- Ties a patrol robot's camera mast to the body behind it. Datum: the mast's axis, at the brace's mid-height; mm.
- Mast: a tube 95.25 across. Its thick-walled foot inside has two M6 threads facing the body, 9 above and 9 below the datum.
- Body: a flat panel 65 behind the axis. Behind it sit four M5 nuts, 56 to either side, 9 above and below.
- The brace goes on the mast first, at the bench. The mast is then set on the robot and the M5 screws are driven from the front, under 15 mm washers.
- The mast may end up 1.5 off in any direction along the panel.
- Load: 825 N rearward from a push on the mast; a pull reverses it.
- Rain. 25 a year.

The mast's screws can only be driven from behind, and the body's only from the front. So the part is a saddle with two ears, milled from 6061.

The saddle is 50 wide and 44 high, hollowed to the mast's radius. Its M6 heads sink 9 mm into the back, which leaves that face flat on the panel and 8.4 mm of metal under each head.

The ears reach 64 mm to either side, and the screws at 56 keep their washers just clear of the tube. On a pull each ear carries 412 N, 24 mm from the end of its fillet. At 6 mm thick and 44 high that gives about 38 MPa; at 3 mm it would be four times as much. Holes of 8 mm for M5 give the 1.5 mm of freedom each way, so the screws clamp the mast where it stands and don't bend it. A 7 mm fillet joins ears and saddle.

The model, in build123d:

```python
"""Mast brace. A saddle screwed to the mast, with two ears that are screwed to the body from the front; about the mast's axis."""

from build123d import *

LEFT, RIGHT = 1, -1
SIDES = {"left": LEFT, "right": RIGHT}
CLEAR = {2.5: 2.9, 3: 3.4, 4: 4.5, 5: 5.5, 6: 6.6, 8: 9, 12: 12.5}
HEAD_WAY = 11
PANEL_Y = -355
MAST_AT = (-185, -420)
MAST_D = 95.25
BRACE_W, BRACE_D, BRACE_H, BRACE_SCREWS, BRACE_SINK = 50, 22, 44, (411, 429), 9
EAR_X = 56
EAR_W = 128
EAR_T = 6
EAR_HOLE = 8


def facing(point, way, across=None):
    """A place whose z axis points that way."""
    return Location(Plane(origin=tuple(point), x_dir=across, z_dir=tuple(way)))


def holes(diameter, spots, depth=None):
    """Holes at these spots, along their z axes."""
    with Locations(*spots):
        Hole(diameter / 2, depth)


back, levels = PANEL_Y - MAST_AT[1], [z - sum(BRACE_SCREWS) / 2 for z in BRACE_SCREWS]
with BuildPart() as brace:
    with BuildSketch() as outline:
        with Locations((0, back)):
            Rectangle(BRACE_W, BRACE_D, align=(Align.CENTER, Align.MAX))
            Rectangle(EAR_W, EAR_T, align=(Align.CENTER, Align.MAX))
        fillet(outline.vertices().filter_by(lambda v: abs(v.X) < EAR_X and abs(v.Y - back + EAR_T) < 0.1), 7)
        Circle(MAST_D / 2, mode=Mode.SUBTRACT)
    extrude(amount=BRACE_H / 2, both=True)
    with Locations(*[facing((0, back, z), (0, 1, 0)) for z in levels]):
        CounterBoreHole(CLEAR[6] / 2, HEAD_WAY / 2, BRACE_SINK)
    holes(EAR_HOLE, [facing((side * EAR_X, back, z), (0, 1, 0)) for side in SIDES.values() for z in levels])

result = brace.part
```
